This end shield bolts a servo motor to its machine and carries the front bearing. Stations run rearward from the mounting face.

- Machine: pilot 40 j6, 2.5 high; four M5 screws on a 63 circle, on the diagonals.
- Motor body: 58 square, with a flute of radius 4.75 down each corner that clears the heads of the M5 screws; joint face at 12, bore 49, sealed by a 1.5 O-ring. Winding parts start at 19.
- Bearing: 12 x 28 x 8, from 6.5 to 14.5, put in from the rear and held by a 28 x 1.2 circlip that needs 2.1 of metal behind its groove. It takes 237 N radially and 70 N axially, either way.
- Shaft seal: 10 x 18 x 4, from 1 to 5, put in from the front. A snap ring 15.7 across must pass behind it.
- Four M3 cap screws at (±24.7, ±14.25) pull toward the rear; their heads may not touch the machine.

Dust and splashes reach the front. We build 5,000 a year.

At 5,000 a year a die-casting in A380 pays, with turning only where something fits. Outer faces have 1 degree of draft, cores 2.5.

The bearing hub is 34 across, 3 mm of wall round the seat. It ends at 18.3: the circlip groove ends at 15.8, and after a 0.4 chamfer the required 2.1 remains. It also stays 0.7 short of the winding parts. The seat is 27.99, a light press. A relief 24 across keeps the shoulder on the outer ring only.

Between hub and spigot the casting is cored down to station 3, which avoids a thick lump of metal. Six 2 mm ribs tie the hub to the plate round it. Four small pockets thin the plate beside the corners.

The spigot's O-ring groove is 1.2 deep, which squeezes the cord by a fifth; a 3.1 plain length behind it centres the body.

The seal stops on a 17 bore, which lets the snap ring through. Counterbores 4 deep sink the M3 heads 1 mm below the face.

The part in build123d (millimetres):

```python
"""Front flange."""

from math import cos, radians, sin, tan
from build123d import *

FRAME = 58
DRAFT, CORE_DRAFT = 1, 2.5      # die-cast faces, outside and inside
CAST_R = 0.8                    # cast inside corners
LEAD_IN = 0.4
SLIP = 0.04                     # play of a spigot or sleeve, on the diameter
TIE_PCD, TIE_ANGLE = 57, 30
TIE_X, TIE_Y = TIE_PCD / 2 * cos(radians(TIE_ANGLE)), TIE_PCD / 2 * sin(radians(TIE_ANGLE))
QUADRANTS = ((1, 1), (-1, 1), (-1, -1), (1, -1))
TIE_POINTS = [(x * TIE_X, y * TIE_Y) for x, y in QUADRANTS]
M3_CLEAR = 3.4
O_GROOVE_W = 2
O_GROOVE_DEPTH = 1.2
O_LAND = 0.8
REGISTER, SPIGOT_WALL = 3.1, 2.8
SPIGOT_L = O_LAND + O_GROOVE_W + REGISTER + LEAD_IN
FLANGE_T, FLANGE_R = 12, 5
PILOT_D, PILOT_H = 40, 2.5
PILOT_RELIEF_W, PILOT_RELIEF = 1, 0.3   # groove round the pilot's root
MOUNT_PCD, MOUNT_D = 63, 5.8
TIE_SINK_D, TIE_SINK = 6.2, 4
RECESS_D, RECESS_Z = 26, 1      # a hub with a bore chamfer of 1 stops on the shaft's shoulder, 0.35 clear of floor and seal
SEAL_D, SEAL_W, SEAL_STOP_D = 18, 4, 17
SEAL_END = RECESS_Z + SEAL_W
FRONT_BEARING = (12, 28, 17.1)  # 6001 C3: bore, outside, inner ring
BEARING_W = 8
FRONT_SEAT = FRONT_BEARING[1] - 0.01   # M6; with the k5 journal it takes 0.009 of the bearing's 0.011 to 0.025 of play
FRONT_BEARING_Z = 6.5
FRONT_RELIEF_D, RELIEF_DEPTH = 24, 0.5
CIRCLIP_D = 29.4
CIRCLIP_GROOVE = 1.3
CIRCLIP_Z = FRONT_BEARING_Z + BEARING_W
FRONT_HUB_D, FRONT_HUB_END, FLANGE_FLOOR = 34, FLANGE_T + SPIGOT_L, 3
RIB_T, RIB_R = 2, 0.6
FLANGE_RIBS, FLANGE_RIB_END = 6, 10
CORING_D, CORING_DEPTH = 4.5, 8  # keeps the wall even beside the corners
CORING_POINTS = [(y, x) for x, y in TIE_POINTS]
FRONT_BORE = 49


def polar(r, angle):
    return r * cos(radians(angle)), r * sin(radians(angle))


def lean(depth, angle=CORE_DRAFT):
    return depth * tan(radians(angle))


def half_section(points, rounded=(), radius=1):
    """A sketch of (radius, z) points to revolve about Z; the points listed in rounded are filleted."""
    with BuildSketch(Plane.XZ) as section:
        with BuildLine():
            Polyline(*points, close=True)
        make_face()
        if rounded:
            fillet([v for v in section.vertices() if any(abs(v.X - points[i][0]) + abs(v.Y - points[i][1]) < 1e-6 for i in rounded)], radius)
    return section.sketch


def outline(corners):
    """A sketch through (x, y, corner radius) points."""
    with BuildSketch() as shape:
        with BuildLine():
            Polyline(*[c[:2] for c in corners], close=True)
        make_face()
        for radius in {c[2] for c in corners} - {0}:
            fillet([v for v in shape.vertices() if any(c[2] == radius and abs(v.X - c[0]) + abs(v.Y - c[1]) < 1e-6 for c in corners)], radius)
    return shape.sketch


def cored_hole(d, depth):
    """A drafted hole that rises from its floor at z = 0, and runs 1 past its mouth."""
    with BuildPart() as hole:
        revolve(half_section([(0, 0), (d / 2 - lean(depth), 0), (d / 2 + lean(1), depth + 1), (0, depth + 1)], (1,), CAST_R), Axis.Z)
    return hole.part


def spigot_line(bore, face, way):
    """The outside of a spigot with its O-ring groove, from the joint face to its end."""
    r, root = (bore - SLIP) / 2, bore / 2 - O_GROOVE_DEPTH
    steps = [(r, 0), (r, O_LAND), (root, O_LAND), (root, O_LAND + O_GROOVE_W), (r, O_LAND + O_GROOVE_W),
             (r, SPIGOT_L - LEAD_IN), (r - LEAD_IN, SPIGOT_L)]
    return [(radius, face + way * z) for radius, z in steps]


def ribbed_recess(hub_d, outer_d, mouth, floor, rib_angles, rib_end):
    """The cored ring between a bearing hub and its spigot, less its ribs."""
    way = 1 if mouth > floor else -1
    slope = lean(abs(mouth - floor))
    with BuildPart() as recess:
        revolve(half_section([(hub_d / 2 - lean(1), mouth + way), (hub_d / 2 + slope, floor), (outer_d / 2 - slope, floor),
                              (outer_d / 2 + lean(1), mouth + way)], rounded=(1, 2)), Axis.Z)
        for angle in rib_angles:
            with BuildSketch(Plane.YZ.rotated((0, 0, angle))):
                root = RIB_T / 2 + lean(abs(rib_end - floor) + 1)
                add(outline([(-root, floor - way, 0), (root, floor - way, 0), (RIB_T / 2, rib_end, RIB_R), (-RIB_T / 2, rib_end, RIB_R)]))
            extrude(amount=FRAME / 2, mode=Mode.SUBTRACT)
        fillet(recess.edges().filter_by(GeomType.LINE).filter_by(lambda edge: abs(edge.center().Z - floor) < 1e-6), RIB_R)
    return recess.part


MOUNT_POINTS = [polar(MOUNT_PCD / 2, angle) for angle in range(45, 360, 90)]
FRONT_SPIGOT_BORE = FRONT_BORE - 2 * SPIGOT_WALL
FLANGE_FRONT_BORE = [(RECESS_D / 2, -PILOT_H), (RECESS_D / 2, RECESS_Z), (SEAL_D / 2 + LEAD_IN, RECESS_Z), (SEAL_D / 2, RECESS_Z + LEAD_IN),
                     (SEAL_D / 2, SEAL_END), (SEAL_STOP_D / 2, SEAL_END)]
FLANGE_REAR_BORE = [(FRONT_SEAT / 2 + LEAD_IN, FRONT_HUB_END), (FRONT_SEAT / 2, FRONT_HUB_END - LEAD_IN), (FRONT_SEAT / 2, FRONT_BEARING_Z),
                    (FRONT_RELIEF_D / 2, FRONT_BEARING_Z), (FRONT_RELIEF_D / 2, FRONT_BEARING_Z - RELIEF_DEPTH), (SEAL_STOP_D / 2, FRONT_BEARING_Z - RELIEF_DEPTH)]
PILOT_LINE = [(PILOT_D / 2 - LEAD_IN, -PILOT_H), (PILOT_D / 2, LEAD_IN - PILOT_H), (PILOT_D / 2, 0)]


def flange_plate(stock=0):
    with BuildPart() as plate:
        with BuildSketch(Plane.XY.offset(FLANGE_T + stock)):
            RectangleRounded(FRAME + 2 * lean(stock, DRAFT), FRAME + 2 * lean(stock, DRAFT), FLANGE_R)
        extrude(amount=-FLANGE_T - 2 * stock, taper=DRAFT)
    return plate.part


def flange_coring():
    with BuildPart() as coring:
        add(ribbed_recess(FRONT_HUB_D, FRONT_SPIGOT_BORE, FRONT_HUB_END, FLANGE_FLOOR, range(0, 360, 360 // FLANGE_RIBS), FLANGE_RIB_END))
        pocket = cored_hole(CORING_D, CORING_DEPTH)
        with Locations(*[(x, y, FLANGE_T - CORING_DEPTH) for x, y in CORING_POINTS]):
            add(pocket)
    return coring.part


with BuildPart() as flange:
    add(flange_plate())
    with BuildSketch():
        Circle(PILOT_D / 2 + PILOT_RELIEF_W)
        Circle(PILOT_D / 2, mode=Mode.SUBTRACT)
    extrude(amount=PILOT_RELIEF, mode=Mode.SUBTRACT)
    revolve(half_section([(0, -PILOT_H), *PILOT_LINE, (0, 0)]), Axis.Z)
    revolve(half_section([(0, FLANGE_T), *spigot_line(FRONT_BORE, FLANGE_T, 1), (0, FRONT_HUB_END)]), Axis.Z)
    add(flange_coring(), mode=Mode.SUBTRACT)
    revolve(half_section([(0, -PILOT_H), *FLANGE_FRONT_BORE, *FLANGE_REAR_BORE[::-1], (0, FRONT_HUB_END)]), Axis.Z, mode=Mode.SUBTRACT)
    with BuildSketch(Plane.XY.offset(CIRCLIP_Z)):
        Circle(CIRCLIP_D / 2)
    extrude(amount=CIRCLIP_GROOVE, mode=Mode.SUBTRACT)
    with Locations(*MOUNT_POINTS):
        Hole(MOUNT_D / 2)
    with Locations(Plane.XY.rotated((180, 0, 0))), Locations(*TIE_POINTS):
        CounterBoreHole(M3_CLEAR / 2, TIE_SINK_D / 2, TIE_SINK, FLANGE_T)

result = flange.part
```
